- One side of a hinged quadcopter canopy; the same piece should serve left and right.
- Datum: hinge axis, x forward, y up, canopy shut. M3 screws enter spacers at (0, 0), (-116.5, 27), (-26.5, 35.5) and (16, 38). A lock screw at (-90, 0) must find a spacer held in a soft block.
- A flight camera turns on a soft 7.0 mm spigot at (12, 11), which must be tight.
- Two roof tabs, 5 x 1.5 mm, enter at (-105.5, 24) and (-40.5, 24).
- It lands on a base plate whose top is at y = -3. That plate has a slot 24 x 2 mm centred at x = -45, and nuts 6.3 mm across and 2 mm high at x = -23 and -67.
- It must open at least 120° before it meets a plate corner at (-11.7, -11).
- Hand load 20 N; mass matters. 600 a year.

A flat plate with no countersinks works on either side, so one routed outline in 1.5 mm 3K carbon-epoxy sheet makes both. It is 161 mm long and 57 mm high, and ten windows turn it into a lattice to save mass.

The lower edge does the locating. It lands at y = -3. A tab 22 mm long drops 1.8 mm into the base slot, and a notch 3 mm high on each side of it clears the nuts. Over the notches the rail is about 3 mm deep. Inside corners there are 0.8 mm, to suit the cutter.

Spacer holes are 3.2 mm. The lock hole is 3.6 mm, because a spacer in a soft block can sit slightly off. The camera hole is 6.8 mm, which grips the spigot by 0.2 mm. The roof slots are 6.5 x 1.8 mm.

The underside of the jaw slopes at 27°, so it meets the corner of the base only at 140°. There is also a curved slot behind the camera hole.

The part in CadQuery (millimetres):

```python
"""Side plate."""

from math import cos, radians, sin, sqrt
import cadquery as cq


def polar(centre, radius, angle):
    return (centre[0] + radius * cos(radians(angle)), centre[1] + radius * sin(radians(angle)))


BASE_T = 2
CANOPY_T = 1.5
M3_CLEAR, M3_WIDE = 3.2, 3.6
INSIDE_R = 0.8  # smallest inside corner of a routed plate
HINGE_Y = 45
HINGE_RISE = 3  # of the hinge axis above the base plate
LOCK = (-2 * HINGE_Y, 0)
LOCK_BOSS_R = 3.3
TAIL, TAIL_BOSS_R = (-116.5, 27), 3
NAPE = (-26.5, 35.5)
BROW = (16, 38)
CAGE_SPACERS = ((0, 0), TAIL, NAPE, BROW)  # the first is the hinge pin
PIVOT = (12, 11)  # of the flight camera
HEAD, HEAD_R = (-1, 8), 42.5
JAW_R, JAW_AT, JAW_SLOPE, JAW_L = 8.5, -10, 27, 21.5
JAW = polar(HEAD, HEAD_R - JAW_R, JAW_AT)
JAW_HEEL = polar(JAW, JAW_R, -90 - JAW_SLOPE)
THROAT = polar(JAW_HEEL, JAW_L, 180 - JAW_SLOPE)
SILL = -HINGE_RISE  # lands on the base plate
TAB_L = 22
TAB_X0, TAB_X1 = -HINGE_Y - TAB_L / 2, -HINGE_Y + TAB_L / 2
TAB_Y = SILL - BASE_T + 0.2
NOTCH_L = 15  # clears the outer nuts
RAIL_LOW, RAIL_HIGH = 1.5, 3
SIDE_OUTLINE = (
    # jaw and hinge boss
    (*polar(HEAD, HEAD_R, JAW_AT), 0, JAW_R), (*JAW_HEEL, 0, 0), (*THROAT, 1.5, 0), (6.5, -0.5, 8, 0), (0.5, -5, 4.5, 0), (-4, SILL, 3, 0),
    # lower edge: notch, tab, notch
    (TAB_X1 + NOTCH_L, SILL, 0.5, 0), (TAB_X1 + NOTCH_L, 0, INSIDE_R, 0), (TAB_X1, 0, INSIDE_R, 0), (TAB_X1, TAB_Y, 0.5, 0),
    (TAB_X0, TAB_Y, 0.5, 0), (TAB_X0, 0, INSIDE_R, 0), (TAB_X0 - NOTCH_L, 0, INSIDE_R, 0), (TAB_X0 - NOTCH_L, SILL, 0.5, 0),
    # lock boss and tail
    (LOCK[0] + sqrt(LOCK_BOSS_R**2 - SILL**2), SILL, 1, LOCK_BOSS_R), (*polar(LOCK, LOCK_BOSS_R, 170), INSIDE_R, 35),
    (*polar(TAIL, TAIL_BOSS_R, 192), 0, TAIL_BOSS_R), (*polar(TAIL, TAIL_BOSS_R, 63), 0, -29),
    # wing, nape and head
    (-89, 29.5, 10, 37), (-37.5, 29.5, 2, 0), (-29.5, 30.5, 1, 0), (-32, 35.5, 4, 0), (*polar(HEAD, HEAD_R, 130), 4, HEAD_R),
)
SIDE_WINDOWS = {
    "sting": ((-114.5, 23.5, 1, -30), (-98.5, 21.5, 1, 40), (-106, 10, 1, 32)),
    "rear wing cell": ((-100.5, 13.5, 1.5, 60), (-93.5, 22.5, 10, 70), (-74, 31.5, 1, -30), (-80, 12, 1, 130)),
    "middle wing cell": ((-78, 12, 1, 30), (-71.5, 32.5, 1, 39), (-56.5, 32, 1, -30), (-63.5, 13, 1, 130)),
    "front wing cell": (
        (-61.5, 13, 1, 30), (-54.5, 31.5, 1, 39), (-44.5, 27.5, 1, 0), (-45.5, 25.5, 1, 0), (-45.5, 21.5, 1.5, 0),
        (-40, 21.5, 1.5, 0), (-40, 18, 1.5, 130),
    ),
    "belly": (
        (-106, 11.5, 1, -133), (-39, 15.5, 1, -20), (-33, 11, 1, -18), (-38.5, RAIL_LOW, 1, 0), (-53, RAIL_LOW, 2, 0),
        (-55, RAIL_HIGH, 2, 0), (-70, RAIL_HIGH, 2, 0), (-72.5, RAIL_LOW, 2, 0), (-86.5, RAIL_LOW, 1, 0), (-88, 4, 2.5, 29),
    ),
    "chest": (
        (-36, RAIL_HIGH, 1, 14), (-30, 9.5, 1, -28), (-6.5, 10, 1.5, 0), (-1, 8.5, 1.5, 0), (-1, 3, 3, 30),
        (-17, RAIL_LOW, 2, 0), (-19.5, RAIL_HIGH, 2, 0),
    ),
    "thorax": ((-37.5, 16.5, 5, 14), (-35, 24.5, 3, 45), (-20, 24.5, 12, 45), (-6, 13, 1, 24)),
    "rear head cell": ((-23.5, 39, 2, 38), (-7.5, 46, 1.5, -45), (-2.5, 18, 1, 0), (-4.5, 15.5, 1, 90)),
    "front head cell": ((-5, 46.5, 1.5, 38), (8, 46, 1.5, 42), (-0.5, 19, 1, 43)),
    "eye": ((13, 31.5, 1, 21), (37.5, 6.5, 1, 42)),  # upper tip, lower tip
}
BUSH_HOLE = 6.8
TILT_SLOT_R, TILT_SLOT_FROM, TILT_SLOT_SWEEP, TILT_SLOT_W = 8.5, 170, 55, 2.2
ROOF = (-73, 24)  # its middle, on the side plate
ROOF_TAB_X, ROOF_TAB_W = 32.5, 5
ROOF_SLOT_L, ROOF_SLOT_W = ROOF_TAB_W + 1.5, CANOPY_T + 0.3


def outline(rows):
    """A sketch bounded by lines and arcs, with rounded corners."""
    path = cq.Workplane("XY").moveTo(*rows[0][:2])
    for (_, _, _, edge), (x1, y1, _, _) in zip(rows, (*rows[1:], rows[0])):
        if edge:
            path = path.radiusArc((x1, y1), edge)
        else:
            path = path.lineTo(x1, y1)
    shape = cq.Sketch().face(path.wire().val())
    for x, y, corner, _ in rows:
        if corner:
            shape = shape.reset().vertices(cq.selectors.NearestToPointSelector((x, y, 0))).fillet(corner)
    return shape.reset()


def arc_slot(centre, radius, start, sweep, width):
    """A slot with round ends along an arc, cut through the plate."""
    end, middle = start + sweep, start + sweep / 2
    inner, outer = radius - width / 2, radius + width / 2
    return (
        cq.Workplane("XY")
        .moveTo(*polar(centre, outer, start))
        .threePointArc(polar(centre, outer, middle), polar(centre, outer, end))
        .threePointArc(polar(polar(centre, radius, end), width / 2, end + 90), polar(centre, inner, end))
        .threePointArc(polar(centre, inner, middle), polar(centre, inner, start))
        .threePointArc(polar(polar(centre, radius, start), width / 2, start - 90), polar(centre, outer, start))
        .wire()
        .extrude(CANOPY_T)
    )


plate = cq.Workplane("XY").placeSketch(outline(SIDE_OUTLINE)).extrude(CANOPY_T)
for window in SIDE_WINDOWS.values():
    plate = plate.cut(cq.Workplane("XY").placeSketch(outline(window)).extrude(CANOPY_T))

holes = cq.Workplane("XY").pushPoints(CAGE_SPACERS).circle(M3_CLEAR / 2).extrude(CANOPY_T)
plate = plate.cut(holes)
# wider, so that the screw finds the spacer in the lock block
plate = plate.cut(cq.Workplane("XY").pushPoints([LOCK]).circle(M3_WIDE / 2).extrude(CANOPY_T))
plate = plate.cut(cq.Workplane("XY").pushPoints([PIVOT]).circle(BUSH_HOLE / 2).extrude(CANOPY_T))
roof_slots = (
    cq.Workplane("XY")
    .pushPoints([(ROOF[0] - ROOF_TAB_X, ROOF[1]), (ROOF[0] + ROOF_TAB_X, ROOF[1])])
    .slot2D(ROOF_SLOT_L, ROOF_SLOT_W)
    .extrude(CANOPY_T)
)
plate = plate.cut(roof_slots)
plate = plate.cut(arc_slot(PIVOT, TILT_SLOT_R, TILT_SLOT_FROM, TILT_SLOT_SWEEP, TILT_SLOT_W))

result = plate
```
